Wanted: the gear that turns a sweeper's upright drive shaft into rotation of its wheel axle, stepping the speed up 2 to 1. Zero is the point where the two axes cross at right angles. The shaft is 2 mm, knurled where the gear sits, ends 3.5 mm above zero and has a 3 mm shoulder at 8.5 mm. The mate on the axle is a PA6 bevel pinion with 10 teeth, module 0.7, 20 degrees, shift +0.3, toothed from 4.8 to 7.3 mm out from zero. The axle's largest diameter under the gear is 3.6 mm. The housing leaves a radius of 7.7 mm and a ceiling at 8.7 mm. The shaft turns at about 130 rpm with 32 mN m, and with 168 mN m if everything jams. It runs in grease, and 200,000 are needed each year.

Twenty teeth give the 2 to 1 step, and acetal runs well against the PA6 pinion. The rim is 14.4 mm across, which leaves 0.5 mm to the housing, and the teeth are 2.5 mm wide, like the pinion's. A shift of -0.3 answers the pinion's +0.3.

In a full jam, 168 mN m at a mean radius of 6 mm is 28 N. With a mean module of 0.6, 2.7 mm of face along the cone and a form factor of 0.38, the teeth see about 46 MPa, below acetal's 65 or so.

Inside the teeth the gear is dished to 3.4 mm above the crossing point, so the 3.6 mm part of the axle passes 1.6 mm beneath. A 5 mm hub runs up to 8.5 mm and is pressed home on the shaft's shoulder, which sets the mesh without a gauge. Its bore is 1.94 mm, 0.06 mm less than the shaft's knurl, which bites into the acetal and carries the torque.

The part in CadQuery (millimetres):

```python
"""Bevel wheel."""

import math
import cadquery as cq

SHAFT_D = 2
GRIP = 0.06
PRESS_D = SHAFT_D - GRIP
SHAFT_CHAMFER = 0.2
PRESSURE_ANGLE = 20
SHIFT = 0.3
THINNING = 0.05
HUB_D = 5
END_PLAY = 0.2
BEVEL_MODULE, BEVEL_TEETH, BEVEL_PINION_TEETH, BEVEL_FACE = 0.7, 20, 10, 2.5
TYRE_D = 16
AXLE_Z = TYRE_D / 2
BEVEL_BACK = 5.9
TURRET_ROOF_Z = 16.7


def polar(radius, angle, about=(0, 0)):
    return about[0] + radius * math.cos(math.radians(angle)), about[1] + radius * math.sin(math.radians(angle))


def lean(height, angle):
    return abs(height) * math.tan(math.radians(angle))


def flank(module, teeth, shift, thinning):
    """Root, start of the involute, its middle and the tip, each as radius and half the tooth's angle."""
    alpha, pitch_r = math.radians(PRESSURE_ANGLE), module * teeth / 2
    base_r, root_r = pitch_r * math.cos(alpha), pitch_r - module * (1.25 - shift)
    tip_r = pitch_r + module * min(1 + shift, 1.2)
    half = (module * (math.pi / 2 + 2 * shift * math.tan(alpha)) - thinning) / (2 * pitch_r) + math.tan(alpha) - alpha
    start = max(base_r, root_r)
    radii = [root_r, start, (2 * start + tip_r) / 3, tip_r]
    rolls = [math.acos(min(base_r / r, 1)) for r in radii]
    return [(r, math.degrees(half - math.tan(a) + a)) for r, a in zip(radii, rolls)]


def bevel_gap(teeth, mate, shift):
    """One tooth gap of a straight bevel gear whose apex is the origin."""
    cone = math.atan2(teeth, mate)
    virtual = teeth / math.cos(cone)
    points = flank(BEVEL_MODULE, virtual, shift, 2 * THINNING)
    points.append((points[-1][0] + BEVEL_MODULE / 2, points[-1][1]))
    pitch_point = cq.Vector(teeth, 0, mate) * (BEVEL_MODULE / 2)
    back_cone = cq.Plane(origin=pitch_point, xDir=(math.cos(cone), 0, -math.sin(cone)), normal=pitch_point)
    root, start, middle, tip, clear = [
        [polar(r, side * (180 / virtual - angle), (-BEVEL_MODULE * virtual / 2, 0)) for side in (-1, 1)]
        for r, angle in points
    ]
    section = (
        cq.Workplane(back_cone)
        .moveTo(*root[0])
        .lineTo(*start[0])
        .threePointArc(middle[0], tip[0])
        .lineTo(*clear[0])
        .lineTo(*clear[1])
        .lineTo(*tip[1])
        .threePointArc(middle[1], start[1])
        .lineTo(*root[1])
        .close()
        .val()
    )
    return cq.Workplane(obj=cq.Solid.makeLoft([section.scale(size) for size in (0.55, 1.3)], True))


top = TURRET_ROOF_Z - END_PLAY - AXLE_Z
rim, face_cone = BEVEL_MODULE * BEVEL_TEETH / 2 + 0.2, 23
inner, floor = rim - BEVEL_FACE, 3.4

# The blank, with its bore and the lead-in at the bore's mouth
wheel = (
    cq.Workplane("XZ")
    .polyline([
        (PRESS_D / 2, floor),
        (inner - 0.5, floor),
        (inner, lean(inner, face_cone)),
        (rim, lean(rim, face_cone)),
        (rim, BEVEL_BACK),
        (HUB_D / 2 + 0.1, BEVEL_BACK),
        (HUB_D / 2, top),
        (PRESS_D / 2 + SHAFT_CHAMFER, top),
        (PRESS_D / 2, top - SHAFT_CHAMFER),
    ])
    .close()
    .revolve(360, (0, 0), (0, 1))
)

gap = bevel_gap(BEVEL_TEETH, BEVEL_PINION_TEETH, -SHIFT)
for i in range(BEVEL_TEETH):
    wheel = wheel.cut(gap.rotate((0, 0, 0), (0, 0, 1), i * 360 / BEVEL_TEETH))

result = wheel
```
